Belts in this robot arm are tensioned by sliding a motor plate, and the fitter can only reach it from above. Design the piece that moves the plate and then holds it while its screws are tightened. There are two at each of two plates, so 600 a year.

The plate is 8 mm thick and must move 2.5 mm either way along x. In each of the two edges that run along x it has a notch 14.3 mm wide, open outwards along y. An M4 thread, 14 mm deep, lies in the casting under each notch, on the notch's centre line at mid travel and at the centre of its half-round inner end. The motor's flat side rises 10 mm inboard of that thread, for more than 100 mm. An M4 x 25 cap screw, head Ø7, is to be used.

Belt pull on a plate reaches about 500 N, shared by two.

An eccentric turned by a socket does this in one piece. The round body is Ø14 and 8 mm high, as thick as the plate, and its centre lies 2.9 mm off the screw. A quarter turn each way from the outward position moves the body 2.9 mm and the plate 2.5 mm: the body has 0.15 mm of play on each side in the notch, and the 4.5 mm hole 0.25 mm about the screw. A throw of 2.5 mm would move the plate only 2.1 mm and miss the travel by 0.4 mm. At 2.9 mm the Ø14 bar clips two of the hexagon's corners by 0.3 mm, which still leaves the socket its grip. Turned outward, the body reaches 9.9 mm from the screw, and the plate's milled seat in the casting ends at 10 mm; should the two touch, the play in the hole lets the cam give way.

The fitter has to turn it with the screw already in. So a hexagon, 8 mm across flats, stands 5 mm above the plate, centred on the screw and wider than its 7 mm head. The socket goes over both. The belt can turn a loose cam back, so the socket is a tubular one and stays on, held, while a long 3 mm key goes down through it, tightens the screw and locks the cam. Total height is 13 mm, which leaves 12 mm of an M4 x 25 in the casting.

At 250 N and a throw of 2.9 mm the belt's torque on the cam is up to 0.7 N·m; friction of 0.2 at notch and screw adds 0.2 x 250 x (7 + 2.25) mm = 0.5, so turning it takes about 1.2 N·m. The body meets the notch's straight side along a line 8 mm long. Between two aluminium parts (effective modulus 38 700 MPa) the Hertz pressure there is √(250 / 8 x 38 700 / (π x 7)) = 235 MPa. Such a contact bears about 1.6 times the yield strength, 440 MPa for 6061-T6, so that is enough. It is turned from bar; the mill cuts the off-centre hexagon and hole.

The part in build123d (millimetres):

```python
"""Belt cam. Its hexagon stands about its screw and is wider than that screw's head, so a socket turns it from above; the screw then locks it."""

from build123d import *

CLEAR = {3: 3.4, 4: 4.5, 5: 5.5, 6: 6.6, 8: 9, 12: 13.5}  # clearance holes
PLATE_T = 8
PLATE_SLOT = 5
CAM_D = 14
CAM_THROW = PLATE_SLOT / 2 + 0.4  # play takes 0.15 in the notch and 0.25 about the screw
CAM_FLATS = 8
CAM_H = PLATE_T + 5
UP = (Align.CENTER, Align.CENTER, Align.MIN)


def cam_head():
    with BuildSketch() as head:
        RegularPolygon(CAM_FLATS / 2, 6, major_radius=False)
        with Locations((0, CAM_THROW)):  # the bar clips two corners
            Circle(CAM_D / 2, mode=Mode.INTERSECT)
    return head.sketch


with BuildPart() as cam:
    with Locations((0, CAM_THROW)):
        Cylinder(CAM_D / 2, PLATE_T, align=UP)
    extrude(cam_head(), CAM_H)
    with Locations((0, 0, CAM_H)):
        Hole(CLEAR[4] / 2)

result = cam.part
```
